The far end of a linear axis needs a cap that supports the screw and stops a runaway carriage. Measure from the frame's end face and its foot.

- Frame: M5 threads at (±58, 46) and (±52.5, 12.5); 4 mm dowels, 5 proud, at (±31.5, 22).
- Screw, 44 high: a 26 mm bearing, 8 wide, from 5 inside the face to 3 outside. It must slide as the screw grows. The shaft ends 6 outside.
- Two buffers with 8.2 mm barbed pins, 6 long, at (±31.5, 60), together taking 4.5 kN.
- Rails end 1 inside; their tops are 45.7 high. In a crash the carriage comes within 9 of the face.
- Cover: rests 80 high, ends 4 outside, two M4 screws at ±31.5, 5 inside.
- Slot nuts enter the frame's sides 34.3 high.

Metals above 1% copper are barred in battery plants. 3,000 a year.

The bearing and the cover screws both lie partly inside the frame, so the cap can be a thin plate, 11 mm, with bosses that reach inward. I die-cast it in A360 with a 4 mm wall.

The bearing boss reaches 8 mm in. Its seat is 26.02 mm and 13 mm long, so the bearing can slide, with 2 mm free outward. Seat, joint face and dowel holes are cut in one clamping. Two lugs reach 9 mm in to carry the cover screws, which is all the room the carriage leaves.

The buffers push above the upper screws. A cross beam 5 mm wide, also 8 mm deep into the frame, leads their force there and passes 2.3 mm over the rails. I estimate first yield at 4.5 to 5.5 kN, so the crash load has no margin and must be tested. Side notches let slot nuts in.

The more common A380 holds 3 to 4% copper, at least three times the battery plants' limit. A360 holds at most 0.6% and is about as strong, so my estimate of first yield holds for it. It is a little harder to cast, but a 4 mm wall fills easily.

The model, in CadQuery:

```python
"""End cap, built with its joint face on z = 0, the outer face toward +z and y as the height above the frame's foot."""
# Die-cast in A360: at most 0.6% copper, for battery plants

import math
import cadquery as cq

STROKE = 400
AXIS_Z = 44
DRIVE_CAP_T = 32
END_CAP_T = 11
CARRIAGE_L = 135
END_GAP = 18.5
OVERRUN = 0.5  # free travel past each end of the stroke
CRUSH = 9  # the buffers can give so much at either end before metal meets metal
PROFILE_L = STROKE + CARRIAGE_L + 2 * END_GAP
END_CAP_Y = DRIVE_CAP_T + PROFILE_L
SIDES = (-1, 1)
PITCH = {2.5: 0.45, 4: 0.7, 5: 0.8, 6: 1.0, 8: 1.0, 12: 1.0}  # M8 and M12 are fine threads
CLEARANCE = {4: 4.5, 5: 5.5}
WALL_X = 65
SIDE_SLOT_Z = 34.3
CAP_SCREWS = [(side * x, z) for x, z in ((58, 46), (52.5, 12.5)) for side in SIDES]
DOWELS = [(side * 31.5, 22) for side in SIDES]
DOWEL_FIT_D = 4.02
DOWEL_SLOT_L = 4.8
COVER_Y = 14
COVER_L = PROFILE_L + 22
COVER_Z = 86
COVER_R = 320
COVER_SCREW_X, COVER_SCREW_END = 31.5, 9
COVER_SCREW_YS = (COVER_SCREW_END, COVER_L - COVER_SCREW_END)
PAD_Z = 80
CAP_SIDE = [(59, 1.5, 3), (59, 22.7, 9), (64, 27.7, 3), (64, 61, 3), (59, 66, 9)]
CAP_CROWN, CAP_CORNER_R, CAP_EDGE_R = 87, 3.5, 0.5
OUTER_DRAFT, INNER_DRAFT, SHALLOW_DRAFT = 1, 2, 3.5
HEAD_POCKET_D, HEAD_POCKET_DEPTH, HEAD_POCKET_NECK = 11.4, 5.4, 9
RECESS_X, RECESS_Z = 55, 75.8
LEDGE_X, LEDGE_Z, TOWER_Z = 12, 82.4, 80.8
END_RECESS = COVER_Y + COVER_L - END_CAP_Y + 1
SEAT_W, SEAT_R = 15, 3  # milled seat for the cover's rib
COVER_THREAD = 7.1  # ends past the screw's tip, and its core hole leaves a floor in the end cap's lugs
POCKET_SIDE = [(55.5, 5, 0), (55.5, 24, 0), (60.5, 29, 0), (60.5, 59.5, 0), (52.5, 67.5, 0), (52.5, 79.2, 0), (19, 82.6, 0), (13, 78.6, 0)]
POCKET_R, POCKET_FLOOR_R = 2.6, 1.2
BEAM_X, BEAM_Z, BEAM_W = 51, 50.5, 5  # leads the buffers' force to the end cap's upper screws, over the rails' ends
END_POCKET_SIDE = [(54.5, 5.5, 0), (54.5, 37, 0), (45, BEAM_Z - 2, 0), (45, BEAM_Z + 2, 0), (54, 56.5, 0), (60.5, 56.5, 0), *POCKET_SIDE[-5:]]
END_RIB_W = 4
END_TOWER_W = 8.4
NOTCH = [(WALL_X + 1, 5, 0), (61, 5, 1), (58.6, 2.9, 1)]  # lets slot nuts past the end cap: x, half height, radius
SCREW_BOSS_D = 14.5
DOWEL_BOSS_D = 8
BUFFER_BOSS_D = 14
CAP_WALL = 4
END_BOSS_D = 36
END_BOSS_H = 8
LUG_L, LUG_Z = END_GAP - OVERRUN - CRUSH, 68.5
BUFFERS = [(side * COVER_SCREW_X, 60) for side in SIDES]
BUFFER_SEAT_D, BUFFER_SEAT_DEPTH = 8, 7
DOWEL_HOLE_DEPTH = 6
END_RIBS = [((0, BEAM_Z), (WALL_X, BEAM_Z), BEAM_W), ((0, 0), (0, CAP_CROWN), END_RIB_W), ((COVER_SCREW_X, BEAM_Z), BUFFERS[1], END_RIB_W),
            ((0, AXIS_Z), DOWELS[1], END_RIB_W), (DOWELS[1], (DOWELS[1][0], 0), END_RIB_W)]
FLOAT_SEAT_D, FLOAT_SEAT_DEPTH = 26.02, 5
END_ROOM_D, END_ROOM_DEPTH = 21, 8


def both_sides(half):
    """Corners of the right half, from the bottom up, completed by their mirror image."""
    return half + [(-x, *rest) for x, *rest in reversed(half) if x]


def rounding(before, corner, after):
    """Start, middle and end of the arc at a corner (x, y, radius); a sharp corner is one point."""
    at, radius = cq.Vector(*corner[:2]), corner[2]
    if not radius:
        return [(at.x, at.y)]
    back, ahead = (cq.Vector(*before[:2]) - at).normalized(), (cq.Vector(*after[:2]) - at).normalized()
    half = math.acos(back.dot(ahead)) / 2
    reach = radius / math.tan(half)
    arc = [at + back * reach, at + (back + ahead).normalized() * (radius / math.sin(half) - radius), at + ahead * reach]
    return [(p.x, p.y) for p in arc]


def outline(corners):
    """A closed wire from corners (x, y, radius)."""
    turns = [rounding(corners[k - 1], c, corners[(k + 1) % len(corners)]) for k, c in enumerate(corners)]
    path = cq.Workplane("XY").moveTo(*turns[-1][-1])
    for turn in turns:
        path = path.lineTo(*turn[0])
        if len(turn) == 3:
            path = path.threePointArc(turn[1], turn[2])
    return path.close()


def turned(points):
    """A solid of revolution about z from its (radius, z) corners."""
    return cq.Workplane("XZ").polyline(points).close().revolve(360, (0, 0, 0), (0, 1, 0))


def rounded_rect(width, height, radius):
    return cq.Sketch().rect(width, height).vertices().fillet(radius).reset()


def point_of(d):
    """Length of a 118 degree drill's point."""
    return d / 2 / math.tan(math.radians(59))


def pilot_of(d):
    """The drill before a reamer."""
    return round(d - 0.2, 1)


def reamed(d, depth):
    """Cutter for a blind reamed hole with its lead-in; the drill goes 1 deeper."""
    pilot = pilot_of(d)
    return turned([(0, 0), (d / 2 + 0.3, 0), (d / 2, -0.3), (d / 2, -depth), (pilot / 2, -depth), (pilot / 2, -depth - 1), (0, -depth - 1 - point_of(pilot))])


def core_depth(d, thread):
    """Depth of the core hole for a thread of that length."""
    return thread + 3 * PITCH[d]


def tapped(d, thread):
    """Cutter for a blind tapped hole with its core hole and lead-in."""
    core, depth = d - PITCH[d], core_depth(d, thread)
    return turned([(0, 0), (d / 2 + 0.15, 0), (d / 2, -0.15), (d / 2, -thread), (core / 2, -thread), (core / 2, -depth), (0, -depth - point_of(core))])


def cap_outline():
    x = CAP_SIDE[-1][0]
    return (
        cq.Sketch()
        .face(outline(both_sides([*CAP_SIDE, (x, CAP_CROWN + 1, 0)])).val())
        .push([(0, COVER_Z - COVER_R)])
        .circle(COVER_R + CAP_CROWN - COVER_Z, mode="i")
        .reset()
        .vertices(">Y")
        .fillet(CAP_CORNER_R)
        .reset()
    )


def head_pocket(thickness):
    """Room for a screw head at the origin, open toward +x."""
    head_r, neck, blend = HEAD_POCKET_D / 2, HEAD_POCKET_NECK / 2, 1.5
    blend_x = math.sqrt((head_r + blend) ** 2 - (neck + blend) ** 2)
    share = head_r / (head_r + blend)
    x, y = blend_x * share, (neck + blend) * share
    return (
        cq.Workplane("XY", origin=(0, 0, thickness))
        .moveTo(10, neck)
        .lineTo(blend_x, neck)
        .tangentArcPoint((x, y), relative=False)
        .threePointArc((-head_r, 0), (x, -y))
        .tangentArcPoint((blend_x, -neck), relative=False)
        .lineTo(10, -neck)
        .close()
        .extrude(-HEAD_POCKET_DEPTH, taper=SHALLOW_DRAFT)
        .faces("<Z")
        .edges()
        .fillet(0.7)
    )


def cap_body(thickness):
    """The outside of a cap, with the open pockets for its screw heads."""
    body = (
        cq.Workplane("XY")
        .placeSketch(cap_outline())
        .extrude(thickness, taper=OUTER_DRAFT)
        .faces(">Z")
        .edges()
        .fillet(CAP_EDGE_R)
    )
    pocket = head_pocket(thickness)
    for x, y in CAP_SCREWS:
        body = body.cut(pocket.rotate((0, 0, 0), (0, 0, 1), 0 if x > 0 else 180).translate((x, y, 0)))
    return body


def cover_recess(depth, draft, tower_w):
    """The room in a cap that takes the cover's end; it leaves the middle boss and the two screw towers standing."""
    inner, outer = COVER_SCREW_X - tower_w / 2, COVER_SCREW_X + tower_w / 2
    corners = [(LEDGE_X, LEDGE_Z, 1), (LEDGE_X, RECESS_Z, 1.4), (inner, RECESS_Z, 1.4), (inner, TOWER_Z, 0.8), (outer, TOWER_Z, 0.8), (outer, RECESS_Z, 1.4),
               (RECESS_X, RECESS_Z, 1.4), (RECESS_X, CAP_CROWN + 3, 0)]
    return outline(both_sides(corners)).extrude(depth, taper=draft).faces(">Z").edges().fillet(0.6)


def cap_plan(side, boss_d, tower_w, ribs):
    """What is left of a cap's joint face between its rim, ribs and bosses."""
    plan = cq.Sketch().face(outline(both_sides(side)).val())
    for places, d in (([(0, AXIS_Z)], boss_d), (CAP_SCREWS, SCREW_BOSS_D), (DOWELS, DOWEL_BOSS_D), (BUFFERS, BUFFER_BOSS_D)):
        plan = plan.push(places).circle(d / 2, mode="s")
    for (x0, y0), (x1, y1), width in ribs:
        length, angle = math.hypot(x1 - x0, y1 - y0), math.degrees(math.atan2(y1 - y0, x1 - x0))
        plan = plan.push([((x0 + x1) / 2, (y0 + y1) / 2)]).slot(length, width, angle, mode="s")
    plan = plan.push([(x, y + 25 / 2) for x, y in BUFFERS]).rect(tower_w, 25, mode="s")
    return plan.reset().clean()


def cap_pockets(plan, depth, draft):
    """The right half of a plan, rounded, sunk and mirrored."""
    pockets = cq.Workplane("XY")
    for face in plan.faces().vals():
        if face.Area() > 100 and face.Center().x > 0:
            pockets = pockets.union(
                cq.Workplane("XY")
                .add(face.outerWire())
                .toPending()
                .offset2D(-POCKET_R)
                .offset2D(POCKET_R + 1.5)
                .offset2D(-1.5)
                .extrude(depth, taper=draft)
                .faces(">Z")
                .edges()
                .fillet(POCKET_FLOOR_R)
            )
    return pockets.mirror("YZ", union=True)


def cover_seats(depth, screw_z):
    """Cutters for the two milled seats under the cover and their M4 threads."""
    height = depth + LUG_L + 2 * SEAT_R
    thread = tapped(4, COVER_THREAD).rotate((0, 0, 0), (1, 0, 0), -90)
    return (
        cq.Workplane("XY")
        .box(SEAT_W, 3, height, centered=(True, False, False))
        .edges("|Y")
        .fillet(SEAT_R)
        .translate((COVER_SCREW_X, PAD_Z, depth - height))
        .union(thread.translate((COVER_SCREW_X, PAD_Z, screw_z)))
        .mirror("YZ", union=True)
    )


def joint_face_holes(thickness, hole, slot):
    """Cutters for a cap's screw holes, buffer seats, dowel hole and dowel slot; the end cap's hole lies at x = -31.5, its slot at x = 31.5."""
    cutters = cq.Workplane("XY").pushPoints(CAP_SCREWS).circle(CLEARANCE[5] / 2).extrude(thickness)
    cutters = cutters.union(reamed(DOWEL_FIT_D, DOWEL_HOLE_DEPTH).rotate((0, 0, 0), (1, 0, 0), 180).translate((*hole, 0)))
    for lead, depth, taper in ((0, DOWEL_HOLE_DEPTH, 0), (0.3, 0.3, 45)):
        cutters = cutters.union(
            cq.Workplane("XY").center(*slot).slot2D(DOWEL_SLOT_L + 2 * lead, DOWEL_FIT_D + 2 * lead).extrude(depth, taper=taper)
        )
    return cutters.union(cq.Workplane("XY").pushPoints(BUFFERS).circle(BUFFER_SEAT_D / 2).extrude(BUFFER_SEAT_DEPTH))


def end_cap_bosses():
    """The bearing boss, the beam and the two cover lugs that reach into the profile."""
    boss = cq.Workplane("XY").center(0, AXIS_Z).circle(END_BOSS_D / 2).extrude(-END_BOSS_H, taper=SHALLOW_DRAFT)
    beam = (
        cq.Workplane("XY")
        .pushPoints([(0, BEAM_Z)])
        .placeSketch(rounded_rect(2 * BEAM_X, BEAM_W, 2))
        .extrude(-END_BOSS_H, taper=SHALLOW_DRAFT)
    )
    lugs = (
        cq.Workplane("XY")
        .pushPoints([(s * COVER_SCREW_X, (LUG_Z + TOWER_Z) / 2) for s in SIDES])
        .placeSketch(rounded_rect(END_TOWER_W, TOWER_Z - LUG_Z, 0.8))
        .extrude(-LUG_L, taper=INNER_DRAFT)
    )
    return boss.union(beam).union(lugs)


def end_cap_pockets():
    return cap_pockets(cap_plan(END_POCKET_SIDE, END_BOSS_D, END_TOWER_W, END_RIBS), END_CAP_T - CAP_WALL, SHALLOW_DRAFT)


def end_cap_body():
    """With a notch in line with each side slot."""
    notch = [(x, SIDE_SLOT_Z - half, r) for x, half, r in NOTCH] + [(x, SIDE_SLOT_Z + half, r) for x, half, r in reversed(NOTCH)]
    body = cap_body(END_CAP_T)
    for s in SIDES:
        body = body.cut(outline([(s * x, y, r) for x, y, r in notch]).extrude(END_CAP_T, taper=-OUTER_DRAFT))
    return body


r, room = FLOAT_SEAT_D / 2, END_ROOM_D / 2
float_seat = turned([(0, -END_BOSS_H), (r + 0.5, -END_BOSS_H), (r, 0.5 - END_BOSS_H), (r, FLOAT_SEAT_DEPTH), (room, FLOAT_SEAT_DEPTH), (room, END_ROOM_DEPTH), (0, END_ROOM_DEPTH)])
cap = (
    end_cap_body()
    .cut(cover_recess(END_RECESS, SHALLOW_DRAFT, END_TOWER_W))
    .cut(end_cap_pockets())
    .union(end_cap_bosses())
    .cut(float_seat.translate((0, AXIS_Z, 0)))
    .cut(joint_face_holes(END_CAP_T, *DOWELS))
    .cut(cover_seats(END_RECESS, COVER_Y + COVER_SCREW_YS[1] - END_CAP_Y))
)

result = cap
```
